At the input of a planetary gearbox, this piece carries the drive hub's bearing and seal and joins the barrel to a step plate. From the step plate's face, the seal (47 × 7 mm) lies from −3 to 4 mm and the bearing (47 × 12 mm) from 6 to 18 mm, fixed both ways; the plate has a 56 mm bore, four M5 screws on a 68 mm circle at 45° and a 3 mm dowel at 112.5°, while the barrel meets it at 20 mm with a 73 mm bore, an 80 mm square flange and four M5 screws on a 93 mm circle at 45°, entered from the barrel side. It passes on 15 N m of motor reaction, keeps grease in at 100 °C, and 1,500 are made yearly.

Bearing, seal and both pilots must be concentric, so this is a turned part of 6061, with its square flange left from the blank.

- Two 47 mm bores meet at a 2 mm shoulder of 41 mm bore. Seal and bearing stop against it from opposite sides, and a groove for a circlip locks the bearing.
- A 55.97 mm pilot, 4 mm long, enters the step plate. A 72.97 mm pilot, 5 mm long, enters the barrel and carries the O-ring groove that keeps the grease in.
- The flange is 10 mm thick and threaded right through; the barrel's M5 × 16 screws fill 8.4 mm of it.
- Behind it a round 78 mm neck leaves 2.5 mm of metal outside the step plate's M5 threads.
- The dowel's hole is reamed.
- Four fine grooves cross the flange's flats.

The model, in CadQuery:

```python
"""Rear block."""

import math
import cadquery as cq


def circle_of(d, count, start=0):
    """Evenly spaced (x, y) places on a pitch circle."""
    turns = [math.radians(start + 360 * k / count) for k in range(count)]
    return [(d / 2 * math.cos(a), d / 2 * math.sin(a)) for a in turns]


PLAY = 0.03  # a pilot is this much under its bore
PITCH = {2: 0.4, 2.5: 0.45, 3: 0.5, 4: 0.7, 5: 0.8, 6: 1, 8: 1.25}  # ISO 261
DOWEL_D, DOWEL_MOUTH = 3, 0.3  # ISO 2338, and the lead-in of its hole
CORD_GROOVE_W = 2
CORD_GROOVE_DEPTH = 1.2
BORE_CLIP_GROOVE = 49.5
BORE_CLIP_SLOT = 1.85
BEARING_OD = 47  # the bearing and the seal alike
BEARING_STOP_D = 41
BLOCK_L = 20
GEAR_SQUARE = 80
GEAR_D = 103
BARREL_D = 78
GROOVE_W, GROOVE_DEPTH, GROOVE_PITCH = 0.8, 0.3, 2.2
NECK_L = 10
BLOCK_GROOVES = [NECK_L + 1.3 + k * GROOVE_PITCH for k in range(4)]
STEP_BORE = 56
STEP_PILOT_L = 4
STEP_PCD = 68
STEP_SCREWS = circle_of(STEP_PCD, 4, 45)
STEP_DOWEL = circle_of(STEP_PCD, 1, 112.5)
NECK_TAP = 10.5
BLOCK_PILOT_D, BLOCK_PILOT_L, BLOCK_SEAL_Z, BLOCK_BEARING_Z, BLOCK_BEARING_W, BLOCK_GROOVE_Z = 73, 5, 4, 6, 12, BLOCK_L + 1.3
BARREL_SCREWS = circle_of(93, 4, 45)


def band(inner, outer, z, width):
    """A plain ring, to cut a groove."""
    return cq.Workplane("XY", origin=(0, 0, z)).circle(outer / 2).circle(inner / 2).extrude(width)


def turned(*section):
    """A solid turned about Z from its (diameter, z) corners."""
    points = [(d / 2, z) for d, z in section]
    return cq.Workplane("XZ").polyline(points).close().revolve(360, (0, 0, 0), (0, 1, 0))


def at(points, tool):
    """The tool at each of the places."""
    return cq.Workplane("XY").pushPoints(points).eachpoint(lambda loc: tool.val().moved(loc))


def drill_depth(d, deep):
    return deep + 2 * PITCH[d]


def tap_hole(d, deep):
    """A blind thread going up, with the tap drill running on past it."""
    core, floor = d - PITCH[d], drill_depth(d, deep)
    return turned((0, 0), (d, 0), (d, deep), (core, deep), (core, floor), (0, floor + 0.18 * core))


def dowel_hole(deep):
    """Reamed H7, with a lead-in."""
    return turned((0, 0), (DOWEL_D + 2 * DOWEL_MOUTH, 0), (DOWEL_D, DOWEL_MOUTH), (DOWEL_D, deep + 0.6), (0, deep + 0.6 + 0.3 * DOWEL_D))


def make_rear_block():
    bore_r, stop_r, neck_r = BEARING_OD / 2, BEARING_STOP_D / 2, BARREL_D / 2
    step_r, pilot_r = (STEP_BORE - PLAY) / 2, (BLOCK_PILOT_D - PLAY) / 2
    top = BLOCK_L + BLOCK_PILOT_L

    block = (
        cq.Workplane("XZ")
        .moveTo(bore_r, -STEP_PILOT_L + 0.6)
        .lineTo(bore_r + 0.6, -STEP_PILOT_L)
        .lineTo(step_r - 0.5, -STEP_PILOT_L)
        .lineTo(step_r, -STEP_PILOT_L + 0.5)
        .lineTo(step_r, 0)
        .lineTo(neck_r, 0)
        .lineTo(neck_r, NECK_L - 1)
        .tangentArcPoint((neck_r + 1, NECK_L), relative=False)
        .lineTo(GEAR_D / 2, NECK_L)
        .lineTo(GEAR_D / 2, BLOCK_L)
        .lineTo(pilot_r, BLOCK_L)
        .lineTo(pilot_r, top - 0.5)
        .lineTo(pilot_r - 0.5, top)
        .lineTo(bore_r + 0.5, top)
        .lineTo(bore_r, top - 0.5)
        .lineTo(bore_r, BLOCK_BEARING_Z)
        .lineTo(stop_r, BLOCK_BEARING_Z)
        .lineTo(stop_r, BLOCK_SEAL_Z)
        .lineTo(bore_r, BLOCK_SEAL_Z)
        .close()
        .revolve(360, (0, 0, 0), (0, 1, 0))
        .intersect(cq.Workplane("XY").box(GEAR_SQUARE, GEAR_SQUARE, 4 * BLOCK_L))
    )

    block = block.cut(band(BLOCK_PILOT_D - 2 * CORD_GROOVE_DEPTH, BLOCK_PILOT_D + 1, BLOCK_GROOVE_Z, CORD_GROOVE_W))
    block = block.cut(band(BEARING_STOP_D, BORE_CLIP_GROOVE, BLOCK_BEARING_Z + BLOCK_BEARING_W, BORE_CLIP_SLOT))

    # Fine grooves across the four flats
    outer, inner = GEAR_SQUARE + 2, GEAR_SQUARE - 2 * GROOVE_DEPTH
    for z in BLOCK_GROOVES:
        block = block.cut(cq.Workplane("XY", origin=(0, 0, z)).rect(outer, outer).rect(inner, inner).extrude(GROOVE_W))

    barrel_holes = (
        cq.Workplane("XY", origin=(0, 0, NECK_L))
        .pushPoints(BARREL_SCREWS)
        .circle(5 / 2)
        .extrude(BLOCK_L - NECK_L)
    )
    return (
        block.cut(barrel_holes)
        .cut(at(STEP_SCREWS, tap_hole(5, NECK_TAP)))
        .cut(at(STEP_DOWEL, dowel_hole(5)))
    )


result = make_rear_block()
```
